The handwheel of a measuring instrument is wound by a small knob that spins on a fixed pin. Design the pin.

- The wheel offers a 4.00 mm hole, 11.5 mm deep, through an ABS boss with a flat front face. Take that face as datum.
- The knob is a brass sleeve with a 5.0 mm bore, 12.6 mm long and 9 mm in outside diameter. It must turn freely, with about 0.3 mm of end play, and must not come off.
- The knob goes on first; the pin then goes in from the front and stays for good.
- Fingers push sideways with up to 60 N, at worst at the knob's outer end, 12.9 mm from the face.
- Fingertips run over the outer end, so nothing there may catch them.
- Oily hands, fine chips.
- 4,000 pins a year.

The pin is a bearing, a retainer and a press-fit peg in one, all of them round, so it is turned from bar. Stainless 303 cuts freely and needs no plating against oily hands.

The spigot is knurled to 4.06 mm, 0.06 mm over the hole, and is 10 mm long. Its end tapers to 3.46 mm so that it starts straight. At the wheel's face the diameter steps up to 4.9 mm. This shoulder stops the pressing and leaves 12.9 mm under the head: the knob's 12.6 mm plus 0.3 mm of play. Without the stop, the press could pinch the knob.

The weakest section is the spigot at the face: 60 × 12.9/(π × 4.06³/32) = 118 MPa, roughly half of the steel's yield strength. The journal runs with 0.1 mm of clearance in the bore.

The head is 9 mm across, flush with the knob, and 3.8 mm high. A 3.5 mm radius domes it for the fingertips.

CAD program (FreeCAD, mm):

```python
"""Crank pin."""

import FreeCAD as App
import Part
from FreeCAD import Vector

KNOB_D = 9
KNOB_L = 12.6
PIN_HEAD = 3.8
KNOB_BORE, KNOB_PLAY, SPIGOT_L, SPIGOT_HOLE = 5, 0.3, 10, 4
KNURL_GRIP = 0.06  # interference
SPIGOT_D = SPIGOT_HOLE + KNURL_GRIP


def turned(profile):
    """Feature: a closed profile of (diameter, z), revolved about Z."""
    points = [Vector(d / 2, 0, z) for d, z in profile]
    face = Part.Face(Part.makePolygon(points + points[:1]))
    return face.revolve(Vector(0, 0, 0), Vector(0, 0, 1), 360)


def top_edges(shape):
    top = max(v.Z for v in shape.Vertexes)
    return [e for e in shape.Edges if all(abs(v.Z - top) < 1e-6 for v in e.Vertexes)]


PIN_L = KNOB_L + KNOB_PLAY
PIN = [(SPIGOT_D - 0.6, -SPIGOT_L), (SPIGOT_D, 0.8 - SPIGOT_L), (SPIGOT_D, 0), (KNOB_BORE - 0.1, 0), (KNOB_BORE - 0.1, PIN_L), (KNOB_D, PIN_L)]
PIN_DOME = PIN_HEAD - 0.3

pin = turned([(0, -SPIGOT_L), *PIN, (KNOB_D, PIN_L + PIN_HEAD), (0, PIN_L + PIN_HEAD)])
pin = pin.makeFillet(PIN_DOME, top_edges(pin))

result = pin
Part.show(result)
```
